Background: a quadcopter has one long side member on its left and one on its right. Each carries a motor near both ends and is gripped round its middle. The yearly need is 200.

Requirements, measured from the member's middle:
- A split holder with a channel 16.3 mm wide and about as high encloses it for 84 mm each way.
- Two M3 bolts at 37 and 61 mm each way pass down through holder and member. Each runs in a 6 mm sleeve, dropped in from above, that carries the preload.
- Motor axes are at 275 mm each way. Two M3 bolts, 12.5 mm before and behind each axis, come up from below in the same kind of sleeve.
- Each motor pulls up with 28 N and twists with 0.64 N m.
- In a hard landing, legs under the holder bend it, and the member inside it, with 15 N m.
- Three 2 mm motor leads enter from the inboard side through a grommet for a 10 mm hole, 104 mm each way, and run inside to the end.
- A plastic plug, 14.1 mm square, closes each end but for notches that pass the leads. The outermost bolt's sleeve pins it.
- Low mass and rain resistance matter.

Leads inside and a 16.3 mm channel outside point to a hollow 16 mm square section. Its flat top also seats the motor mounts without packing.

In flight, bending is greatest where the holder ends: 28 N x (275 - 84) mm = 5,350 N mm. With a 0.7 mm wall and rounded corners the section modulus is 203 mm³, so the stress is only 26 MPa. A landing's 15 N m would give about 100 MPa at the bolt holes, even without the holder's help. Stiffness matters more, and the motor rises by about 0.6 mm at full thrust. 6061-T6 is enough for that. The tube weighs about 66 g.

So thin a wall would buckle under a bolt, hence the sleeves. Each bolt has a 6.1 mm hole in the wall where its sleeve enters and a 3.4 mm hole in the other, so the sleeve bears on the far wall from inside. The large holes are on top near the middle and underneath at the motors. The 10 mm grommet holes go through the inboard wall only.

At 590 mm long, the tube runs 20 mm past each motor axis. It is sawn, drilled in a jig and anodised.

The model, in OpenSCAD:

```openscad
// Boom.

$fn = 96;

M3_CLEAR = 3.4;
LENGTH = 550;
SIDES = [-1, 1];
BOOM = 16;
BOOM_WALL = 0.7;
BOOM_CORNER = 1;
BOOM_OVERHANG = 20;
BOOM_LENGTH = LENGTH + 2 * BOOM_OVERHANG;
GROMMET_Y = 104; // the phase leads enter the boom's inner wall here
GROMMET_HOLE = 10;
SLEEVE_HOLE = 6.1;
SOCKET_SCREWS_Y = [37, 61]; // M3 bolts through the holder, each way from the middle
MOTOR_PCD = 25; // the usual base of 40 and 50 mm outrunners: 4 x M3 on 25
SOCKET_HOLES_Y = [for (s = SIDES, y = SOCKET_SCREWS_Y) s * y];
MOTOR_HOLES_Y = [for (s = SIDES, t = SIDES) s * LENGTH / 2 + t * MOTOR_PCD / 2];

module rounded_square(size, r) {
    offset(r = r)
        square(size - 2 * r, center = true);
}

module tube() {
    rotate([90, 0, 0])
        linear_extrude(height = BOOM_LENGTH, center = true)
            difference() {
                rounded_square(BOOM, BOOM_CORNER);
                rounded_square(BOOM - 2 * BOOM_WALL, BOOM_CORNER - BOOM_WALL);
            }
}

// a bolt hole through both walls, opened for a sleeve in the upper one
module sleeved_hole() {
    cylinder(d = M3_CLEAR, h = 2 * BOOM, center = true);
    cylinder(d = SLEEVE_HOLE, h = BOOM);
}

difference() {
    tube();
    for (y = MOTOR_HOLES_Y)
        translate([0, y, 0])
            mirror([0, 0, 1])
                sleeved_hole();
    for (y = SOCKET_HOLES_Y)
        translate([0, y, 0])
            sleeved_hole();
    for (s = SIDES)
        translate([0, s * GROMMET_Y, 0])
            rotate([0, -90, 0])
                cylinder(d = GROMMET_HOLE, h = BOOM);
}
```
